This hollow shaft carries torque from a motor's plain 19 mm shaft to a bevel gear inside a right-angle gearbox. Measured from the gear's back face toward the motor, two 6005 bearings (25 mm bore) sit from 0 to 24 mm, the motor shaft reaches in as far as 4 mm, and a separate clamp ring, 24 mm in bore, lies from 28 to 39 mm. The ring's M5 screw crosses at 33.5 mm, 14 mm off the axis, and should also stop the ring from turning or sliding off. The gear has a 12 mm bore with a 4 mm keyway, reaches to -10.2 mm round its bore and to -13.2 mm at its teeth, and must stay put when the motor is withdrawn; nothing may pass -18 mm. The hub carries 6 Nm in both directions at up to 6,000 rpm, in grease. 2,000 are needed a year.

The hub must be stiff under its bearings yet close easily under the clamp. 42CrMo4 is strong enough for both without hardening. It is turned, and the journals and gear seat are ground.

- The bearing seat is 25.01 mm over 24 mm of length. With a 19.03 mm bore, 3 mm of wall remains.
- A 30 mm collar stops the bearings on one side and the clamp ring on the other.
- Two 1.6 mm slits run 14 mm in from the motor end. They cut the clamp zone free and stop 1 mm short of the bearing seat.
- A 7.5 mm cross hole gives the clamp screw a window to catch in.
- The gear seat is 12.015 mm, a light shrink fit, with a key seat 2.5 mm deep. On the 9.5 mm left over the key's floor, 6 Nm gives 16T/πd³ = 36 MPa.
- A circlip groove in front of the gear holds it when the motor is out.

The part in FreeCAD (millimetres):

```python
"""Input hub. z = 0 is its gear end, 13 mm before the gear's back face, and z points to the motor.

Names in _X, and BEVEL_BACK, BEVEL_KEY_Z and BEVEL_DISH_Z, count from the gear's apex, 26 mm before that face.
"""

import math
import FreeCAD as App
import Part
from FreeCAD import Vector

JOURNAL = 0.01
MOTOR_PLAY = 0.03
EDGE, LEAD = 0.3, 0.5  # broken edge, lead-in
BEARING = {6000: (10, 26, 8), 6004: (20, 42, 12), 6005: (25, 47, 12), 6202: (15, 35, 11), 6204: (20, 47, 14), 6804: (20, 32, 7)}
SHAFT_CLIP = {12: (11.5, 1, 1.8, 3.3), 20: (19, 1.2, 2.6, 4), 25: (23.9, 1.2, 3, 4.4)}  # DIN 471: groove, thickness, back, lug
CLIP_PLAY = 0.1  # of a circlip in its groove
SHIM_T = 0.3
KEY_W = 4
KEY_L = 10
KEY_SEAT = 2.5
MOTOR_X = 70
SHAFT_D = 19
SHAFT_OUT = 40
SHAFT_X = MOTOR_X - SHAFT_OUT
BEVEL_M = 2.5
BEVEL_Z = 15
BEVEL_FACE = 6.5
BEVEL_BACK = 26
BEVEL_BORE = 12
BEVEL_GRIP = 0.015
BEVEL_CONE = BEVEL_M * BEVEL_Z / math.sqrt(2)
BEVEL_TOE = 1 - BEVEL_FACE / BEVEL_CONE
BEVEL_KEY_Z = BEVEL_BACK - KEY_L / 2 - 0.1
IN_CLIP_X = BEVEL_BACK + 2 * BEARING[6005][2] + SHIM_T
NOSE_X, CLAMP_X, CLAMP_W, CLAMP_D, CLAMP_BORE = 13, 54, 11, 44, 24
SLIT_W = 1.6
HUB_L = CLAMP_X + CLAMP_W - NOSE_X
HUB_WINDOW_D, HUB_WINDOW_OFF, HUB_SLIT_L = 7.5, 1.1, 14  # off centre, so that the screw keeps the ring within 0.4 of its shoulder
HUB_WINDOW_Z = CLAMP_X + CLAMP_W / 2 - HUB_WINDOW_OFF - NOSE_X
HUB_ROWS = [(BEVEL_BORE + BEVEL_GRIP, BEVEL_BACK - NOSE_X, LEAD), (25 + JOURNAL, IN_CLIP_X - SHIM_T - NOSE_X, EDGE), (30, CLAMP_X - NOSE_X, EDGE), (CLAMP_BORE - 0.02, HUB_L, EDGE)]
HUB_BORE_ROWS = [(0, SHAFT_X - 1 - NOSE_X, 0), (SHAFT_D + MOTOR_PLAY, HUB_L, LEAD)]


def contour(rows, inside=False):
    """The (r, z) corners of a stepped outside or bore from z = 0, with its outer corners chamfered; a low step is all chamfer."""
    points, out = [], -1 if inside else 1
    for k, (d, z1, c) in enumerate(rows):
        r, z0 = d / 2, rows[k - 1][1] if k else 0
        steps = [out * (d - rows[j][0]) / 2 if 0 <= j < len(rows) else d for j in (k - 1, k + 1)]
        first, last = [0 if not c or step <= 0 else c if step > c + 0.25 else step for step in steps]
        points += [(r - out * first, z0), (r, z0 + first), (r, z1 - last), (r - out * last, z1)]
    return [p for p, before in zip(points, [None, *points]) if not before or math.dist(p, before) > 1e-6]


def section(points):
    """A half section through (r, z) corners, to revolve about z."""
    corners = [Vector(r, 0, z) for r, z in points]
    return Part.Face(Part.makePolygon(corners + corners[:1]))


def turned(rows, bore_rows=None):
    return section(contour(rows) + contour(bore_rows or [(0, rows[-1][1], 0)], inside=True)[::-1])


def band(d0, d1, z, width):
    """The half section of a plain ring or groove."""
    return section([(d0 / 2, z), (d1 / 2, z), (d1 / 2, z + width), (d0 / 2, z + width)])


def keyseat(shaft_d, z):
    """The outline of a DIN 6885 A seat on the +x side of a shaft, at its floor."""
    x, r = shaft_d / 2 - KEY_SEAT, KEY_W / 2
    z0, z1 = z - KEY_L / 2 + r, z + KEY_L / 2 - r
    return Part.Face(Part.Wire([
        Part.LineSegment(Vector(x, r, z0), Vector(x, r, z1)).toShape(),
        Part.Arc(Vector(x, r, z1), Vector(x, 0, z1 + r), Vector(x, -r, z1)).toShape(),
        Part.LineSegment(Vector(x, -r, z1), Vector(x, -r, z0)).toShape(),
        Part.Arc(Vector(x, -r, z0), Vector(x, 0, z0 - r), Vector(x, r, z0)).toShape(),
    ]))


def on_back_cone(height, scale=1):
    """(r, z) of a point that stands so high over the pitch cone at the heel, drawn toward the apex by scale."""
    return scale * (BEVEL_CONE + height) / math.sqrt(2), scale * (BEVEL_CONE - height) / math.sqrt(2)


BEVEL_DISH_Z = on_back_cone(-1.25 * BEVEL_M, BEVEL_TOE)[1]
NOSE_CLIP_X = BEVEL_DISH_Z - SHAFT_CLIP[BEVEL_BORE][1]  # a circlip before the input gear keeps the hub in its bearings when the motor is drawn

ORIGIN, AXIS = Vector(0, 0, 0), Vector(0, 0, 1)

hub = turned(HUB_ROWS, HUB_BORE_ROWS).revolve(ORIGIN, AXIS, 360)
hub = hub.cut(keyseat(BEVEL_BORE, BEVEL_KEY_Z - NOSE_X).extrude(Vector(KEY_W, 0, 0)))
groove = band(SHAFT_CLIP[BEVEL_BORE][0], BEVEL_BORE + 1, NOSE_CLIP_X - NOSE_X, SHAFT_CLIP[BEVEL_BORE][1] + CLIP_PLAY)
hub = hub.cut(groove.revolve(ORIGIN, AXIS, 360))
hub = hub.cut(Part.makeBox(SLIT_W, CLAMP_D, HUB_SLIT_L, Vector(-SLIT_W / 2, -CLAMP_D / 2, HUB_L - HUB_SLIT_L)))
hub = hub.cut(Part.makeCylinder(HUB_WINDOW_D / 2, CLAMP_D, Vector(0, -CLAMP_D / 2, HUB_WINDOW_Z), Vector(0, 1, 0)))

result = hub.removeSplitter()
Part.show(result)
```
